- Movable trailing edge of a drone's left tail panel; it steers in pitch and yaw.
- Datum: the hinge line, y aft.
- Opening in the panel: 763 mm long. The trailing edge lies 45 mm behind the hinge line.
- The panel is 10.4 to 10.7 mm thick at the hinge line, all along, and 1.2 mm at its trailing edge.
- Four barbed hinge pins of 4.4 mm reach 16 mm aft, 220 mm apart, the outer two 50 mm from the ends.
- Travel: 25° each way; the panel's wall stands 1.2 mm ahead of the hinge line.
- A control horn sits on the underside, 390 mm from the lower end, with two 2.2 mm screws, 11 mm apart and 11 mm behind the hinge line.
- Hinge moment: 0.4 N m.
- Outdoors. 100 a year.

Although the tail panel tapers, its thickness at the hinge line changes by only about 0.2 mm. One constant section therefore fits the whole length, and a straight spruce strip can be sawn to it without a mould. Spruce is light, and holds small screws and glued pins.

The strip is 760 mm long, which leaves 1.5 mm at each end. It thins from 10.1 mm to 1.2 mm at the trailing edge.

The nose has a flat land of 5 mm, 0.5 mm behind the hinge line, and 30° bevels above and below. With 25° of travel, 5° remain before a bevel would stand square to the panel.

Four holes of 4.5 mm, which reach 16.5 mm behind the hinge line, take the hinge pins with glue. The horn's two pilot holes are 1.5 mm wide and 7 mm deep; the wood is about 8 mm thick there, so they stay blind. White paint seals the strip against damp.

The model, in build123d:

```python
"""Left ruddervator."""

from collections import namedtuple
from functools import cache
from math import atan2, cos, degrees, radians, sqrt, tan
from build123d import *

LIP = 0.6  # half the thickness of a trailing edge
TAIL_FOIL = (0.06, 0.3, 1.5, 0.45)
BOOM_X = 710
TAIL_ANGLE, TAIL_Y, TAIL_END_Y = 36, 1260, 1575
FOOT_CHORD, APEX_CHORD = 205, 130
TAIL_SPAN = BOOM_X / cos(radians(TAIL_ANGLE))
RUDDER_CHORD, RUDDER_FROM, RUDDER_TO, RUDDER_THROW, RUDDER_SERVO = 45, 60, 820, 25, 450
TAIL_START, TAIL_END = 24, 852
HINGE_D, HINGE_L, HINGE_INSET = 4.4, 16, 50


def rise(s, chord, height, nose, tail, full, straight):
    """Height of half an aerofoil at s behind its leading edge: a round nose, a crest, and a straight run to the lip."""
    if s < nose:
        u = sqrt(max(s, 0) / nose)
        return (height + LIP) * (full * u + (3 - 2 * full) * u**2 + (full - 2) * u**3) - LIP
    t = max(1 - (chord - s) / tail, 0)
    return LIP + (height - LIP) * (1 - t * t / (straight * (2 - straight)) if t < straight else 2 * (1 - t) / (2 - straight))


def scaled(foil, chord):
    height, crest, full, straight = foil
    return height * chord, crest * chord, (1 - crest) * chord, full, straight


def tail_plan(s):
    """Leading edge and chord at s from the boom toward the apex."""
    t = s / TAIL_SPAN
    return (TAIL_END_Y - APEX_CHORD - TAIL_Y) * t, FOOT_CHORD + (APEX_CHORD - FOOT_CHORD) * t


Panel = namedtuple("Panel", "plan upper lower start end flap flap_from flap_to throw servo")
TAIL = Panel(tail_plan, TAIL_FOIL, TAIL_FOIL, TAIL_START, TAIL_END, RUDDER_CHORD, RUDDER_FROM, RUDDER_TO, RUDDER_THROW, RUDDER_SERVO)


def surface(panel, ahead):
    """Heights of the upper and the lower side at this distance ahead of the trailing edge, at the servo."""
    chord = panel.plan(panel.servo)[1]
    return [side * rise(chord - ahead, chord, *scaled(foil, chord)) for foil, side in ((panel.upper, 1), (panel.lower, -1))]


def half_depth(panel):
    """Half the control surface's thickness at its hinge."""
    top, under = surface(panel, panel.flap)
    return (top - under) / 2


def horn_tilt(panel):
    """Slope of the control surface's underside."""
    return atan2(-surface(panel, panel.flap)[1] - LIP, panel.flap)


def horn_at(panel):
    """In the hinge's frame: on the underside, below the hinge."""
    return Location((0, 0, -half_depth(panel)), (degrees(horn_tilt(panel)), 0, 0))


def hinge_places(panel):
    first, last = panel.flap_from + HINGE_INSET - panel.servo, panel.flap_to - HINGE_INSET - panel.servo
    return [first + (last - first) * k / 3 for k in range(4)]


TO_Y = Rot(-90, 0, 0)


def turned(*profile):
    """A solid of revolution about z, from (radius, z) corners."""
    with BuildPart() as part:
        with BuildSketch(Plane.XZ):
            Polygon(*profile, align=None)
        revolve(axis=Axis.Z)
    return part.part


FLAP_LAND = 5
FLAP_BEVEL = 30


def flap_outline(panel):
    """Section of a control surface about its hinge: a bevelled nose, and the wedge of the trailing edge."""
    middle, h = sum(surface(panel, panel.flap)) / 2, half_depth(panel)
    back = 0.5 + (h - FLAP_LAND / 2) * tan(radians(FLAP_BEVEL))
    top, under = (z - middle for z in surface(panel, panel.flap - back))
    return [(0.5, -FLAP_LAND / 2), (back, under), (panel.flap, -LIP - middle), (panel.flap, LIP - middle), (back, top), (0.5, FLAP_LAND / 2)]


def flap_ends(panel):
    """Along the hinge line, from the servo."""
    return panel.flap_from - panel.servo, panel.flap_to - panel.servo


HORN_SCREWS = [(-5.5, 11), (5.5, 11)]
HORN_PILOT = (1.5, 7)


@cache
def control_surface(panel):
    start, end = flap_ends(panel)
    with BuildPart() as flap:
        with BuildSketch(Plane.YZ.offset(start)):
            Polygon(*flap_outline(panel), align=None)
        extrude(amount=end - start)
        add([Pos(x, 0, 0) * TO_Y * blind_hole(HINGE_D + 0.1, HINGE_L + 0.5) for x in hinge_places(panel)], mode=Mode.SUBTRACT)
        add([horn_at(panel) * Pos(x, y, -0.5) * blind_hole(HORN_PILOT[0], HORN_PILOT[1] + 0.5) for x, y in HORN_SCREWS], mode=Mode.SUBTRACT)
    return flap.part


def blind_hole(d, depth):
    return turned((0, 0), (d / 2, 0), (d / 2, depth), (0, depth + 0.3 * d))


shape = control_surface(TAIL)

with BuildPart() as part:
    add(shape)
    mirror(about=Plane.YZ, mode=Mode.REPLACE)

result = part.part
```
